Design the cover over a shoulder reducer; it also carries the motor. One piece must serve both sides of the robot, 600 a year.

Datum: shoulder axis, z outward from the frame's face, in mm. The reducer's flange, 325 across, fills z = 0 to 25, and a pilot of 284 with an O-ring stands 9 above it. Sixteen M12 threads in the frame, on a circle of 304 with the horizontal midway between two of them, hold reducer and cover together against 7,150 N m. The carrier, 244 across, reaches z = 38. On it, gears within a radius of 109 reach z = 56, and the heads of nine screws within a radius of 112 reach z = 57. The motor weighs 24 kg. Its flange is 190 square and seats at z = 100, with a pilot of 130 by 8 and four M12 screws on 225. The gears run in oil that must be filled, checked and drained. A cable clamp with an M8 stud goes at radius 166, 22.5° below the rearward horizontal. The frame leaves room 380 across.

Ductile iron, sand-cast round one core and machined from both ends, gives a stiff, oil-tight pot with thick metal where the threads are.

The rim is 370 across and starts at z = 1. It never touches the frame, so the sixteen screws press on the reducer's flange alone. Their heads sink 13 into a ledge at z = 55, with 17 of iron under them. A bore of 284 H7, 10 deep, takes the pilot and its O-ring.

Above the ledge the neck is 278 across round a room of 246, which leaves a wall of about 16 and clears the gears by 14 and the carrier's screw heads by 11. The carrier itself, where draft has widened the room, is cleared by only 2. That is too little: the wall there is left as cast, and a sand core can leave the radius 1 short and sit 1.5 off centre, so the turning carrier could rub. The room must be bored to 250 as far as z = 42, in the set-up that cuts the bore of 284, which leaves the carrier 3 all round. The top is 34 thick, so the motor's M12 threads go 23 deep and stay blind.

Three M10 × 1 plugs sit at top, front and bottom, to fill, check and drain. Turned over for the other side, top and bottom change places and still work. The clamp's thread is doubled for the same reason, and the lower one is used.

The model, in CadQuery:

```python
"""Gearbox cover, on the brief's datum. x points to the robot's rear, and y up on its left side and down on its right."""

from math import radians, tan
import cadquery as cq

PITCH = {8: 1.25, 12: 1.75}  # ISO 261 coarse

MOTOR_PILOT, MOTOR_CIRCLE = 130, 225
COVER_D = 370
SHOULDER_PILOT = 284
CASE_FLANGE_D, CASE_FLANGE_T, COVER_STEP, COVER_TOP, COVER_NECK, COVER_ROOM, COVER_CEILING = 325, 25, 55, 100, 278, 246, 66
COVER_RECESS_D = CASE_FLANGE_D + 3
LEAD_IN = 0.8


def level(z):
    return cq.Workplane("XY", origin=(0, 0, z))


def rim(r, z):
    """Picks the circular edge of radius r about z, at height z."""
    return lambda e: abs(e.radius() - r) < 1e-3 and abs(e.Center().z - z) < 1e-3


def tap(d, depth):
    """A blind tapped hole, with the drill that goes first."""
    pilot, deep = round(d - PITCH[d], 1), depth + 3 * PITCH[d]
    profile = [(0, 0), (d / 2, 0), (d / 2, -depth), (pilot / 2, -depth), (pilot / 2, -deep),
               (0, -deep - pilot / 2 / tan(radians(70)))]
    return cq.Workplane("XZ").polyline(profile).close().revolve(360, (0, 0, 0), (0, 1, 0)).val()


def gearbox_cover_casting():
    r, neck, room, mouth, throat = COVER_D / 2, COVER_NECK / 2, COVER_ROOM / 2, COVER_RECESS_D / 2 - 3, MOTOR_PILOT / 2 - 3
    profile = [(mouth, 1), (r, 1), (r - 2, COVER_STEP), (neck, COVER_STEP), (neck - 2, COVER_TOP),
               (throat - 2, COVER_TOP), (throat, COVER_CEILING), (room, COVER_CEILING),
               (room + 2, CASE_FLANGE_T - 3), (mouth - 1, CASE_FLANGE_T - 3)]
    return (
        cq.Workplane("XZ").polyline(profile).close().revolve(360, (0, 0, 0), (0, 1, 0))
        .edges("%CIRCLE").filter(rim(r - 2, COVER_STEP)).fillet(8)
        .edges("%CIRCLE").filter(rim(neck, COVER_STEP)).fillet(2.5)
        .edges("%CIRCLE").filter(rim(room, COVER_CEILING)).fillet(5)
        .edges("%CIRCLE").filter(rim(mouth - 1, CASE_FLANGE_T - 3)).fillet(3)
    )


# recess and seats
part = (
    gearbox_cover_casting()
    .copyWorkplane(level(1)).circle(COVER_RECESS_D / 2).cutBlind(CASE_FLANGE_T - 1)
    .copyWorkplane(level(CASE_FLANGE_T)).circle(SHOULDER_PILOT / 2).cutBlind(10)
    .copyWorkplane(level(COVER_TOP)).circle(MOTOR_PILOT / 2).cutBlind(COVER_CEILING - COVER_TOP)
    .edges("%CIRCLE").filter(rim(SHOULDER_PILOT / 2, CASE_FLANGE_T)).chamfer(LEAD_IN)
    .edges("%CIRCLE").filter(rim(MOTOR_PILOT / 2, COVER_TOP)).chamfer(LEAD_IN)
)

# case bolts
part = (
    part.copyWorkplane(level(COVER_STEP))
    .polarArray(304 / 2, 11.25, 360, 16)
    .cboreHole(13.5, 20, 13, depth=COVER_STEP - CASE_FLANGE_T)
)

# motor screws
motor_tap = tap(12, 23)
part = (
    part.copyWorkplane(level(COVER_TOP))
    .polarArray(MOTOR_CIRCLE / 2, 45, 360, 4)
    .cutEach(lambda loc: motor_tap.moved(loc), True)
)

# filler, level and drain
part = (
    part.copyWorkplane(level(COVER_TOP))
    .polarArray(220 / 2, 90, 180, 3)
    .hole(10, COVER_TOP - COVER_CEILING)
)

# a harness clamp goes in the lower of two holes
clamp_tap = tap(8, 16)
part = (
    part.copyWorkplane(level(COVER_STEP))
    .polarArray(166, -22.5, 45, 2)
    .cutEach(lambda loc: clamp_tap.moved(loc), True)
)

result = part
```
